A flat tongue slides in and out of the back of a worn frame to set its width. A collar near the entrance takes the twist. Your part holds the inner end in line, 36.75 mm further in, so that the tongue doesn't skew and jam.

Measure from the frame plate's seat and the tongue's centreline. The tongue is 20 mm wide and 4.6 mm thick here. It runs on 0.5 mm bearing strip on all four sides, with 0.03 mm play on each face and 0.04 at each edge. Allow 0.04 mm of glue behind the edge strips. The strips in your part are 9.5 mm long. A 0.2 mm shim lies between your part and the plate.

The plate has 3.4 mm holes, 13.5 mm either side of the centreline. A pin in the middle stands 4.3 mm off the seat, and a cable crosses 9.2 mm above it. Expect up to 400 N, upward or sideways, with sweat about. 4,000 a year.

The plate already closes one side of the tongue, so a channel over the other three is enough. I saw it from 6061-T6 bar and mill it.

Tongue, play, strips and glue add up to an inside width of 20 + 2 x (0.04 + 0.5 + 0.04) = 21.16 mm. The inside height is 4.6 + 2 x 0.53 - 0.2 = 5.46 mm, because the shim lifts the feet. This also clears the pin.

The cable leaves little height above, so the web is 3 mm and the top lies 8.66 mm off the seat. Even with 400 N in mid-span, the bending between the screws, 27 mm apart, is 400 x 27 / 4 = 2,700 Nmm, or 129 MPa over the 14 mm length, well below the alloy's yield.

The legs are 6 mm wide, which leaves at least 1.4 mm beside each M3 thread. The threads run right through, and the screws come from the plate's side. With thinner shims, the same guide serves again after the strips on the tongue's faces have worn. Shims don't close the play at its edges: worn edge strips must be replaced.

CAD program (build123d, mm):

```python
"""Slide guide. It keeps the tongue's thin end in line, 37 behind the collar, so that the tongue doesn't jam. z = 0 is at the feet, which the shim holds 0.2 off the plate's seat."""

import math
from build123d import *

CORE_T = 8
CORE_H = 20
SKIM = 0.2
THIN_T = 4.6
TONGUE_T = CORE_T - 2 * SKIM
PLAY, EDGE_PLAY, LINER_GLUE, SHIM = 0.03, 0.04, 0.04, (3.1, 6, 0.2)  # the play is a side; the shim: hole, outside, thickness
LINER_T = 0.5
GUIDE_L = 14
GUIDE_LEG = 6
GUIDE_WEB = 3
GUIDE_SCREW = 13.5
CHANNEL_W = CORE_H + 2 * (EDGE_PLAY + LINER_T + LINER_GLUE)
COLLAR_H, GUIDE_H = (thick + 2 * (PLAY + LINER_T) - SHIM[2] for thick in (TONGUE_T, THIN_T))
sin, cos, tan = (lambda a, f=f: f(math.radians(a)) for f in (math.sin, math.cos, math.tan))


def outline(corners, plane=Plane.XY):
    """A face through corners (x, y) or (x, y, radius)."""
    points = [Vector(c[0], c[1]) for c in corners]
    spans = []
    for c, before, p, after in zip(corners, points[-1:] + points, points, points[1:] + points[:1]):
        if len(c) < 3:
            spans.append((p, None, p))
            continue
        a, b = (before - p).normalized(), (after - p).normalized()
        half = a.get_angle(b) / 2
        spans.append((p + a * (c[2] / tan(half)), p + (a + b).normalized() * (c[2] / sin(half) - c[2]), p + b * (c[2] / tan(half))))
    edges = []
    for (start, middle, end), (following, _, _) in zip(spans, spans[1:] + spans[:1]):
        edges += [Edge.make_three_point_arc(start, middle, end)] if middle is not None else []
        edges += [Edge.make_line(end, following)] if (following - end).length > 1e-6 else []
    face = Face(Wire(edges))
    return Location(plane) * (face if face.normal_at().Z > 0 else -face)


def channel_section(high, web, way=None):
    """way: a groove in the web for the cable; this guide has none."""
    inner, outer = CHANNEL_W / 2, CHANNEL_W / 2 + GUIDE_LEG
    groove = [(way[0] / 2, high + way[1], way[0] / 2), (way[0] / 2, high)] if way else []
    half = [*groove, (inner, high), (inner, 0), (outer, 0), (outer, high + web)]
    return half + [(-c[0], *c[1:]) for c in half[::-1]]


GUIDE = (GUIDE_H, GUIDE_WEB, None)
sizes = GUIDE
length = GUIDE_L

with BuildPart() as channel:
    with BuildSketch(Plane.XZ):
        add(outline(channel_section(*sizes)))
    extrude(amount=length / 2, both=True)
    with GridLocations(2 * GUIDE_SCREW, 0, 2, 1):
        Hole(1.5)

result = channel.part
```
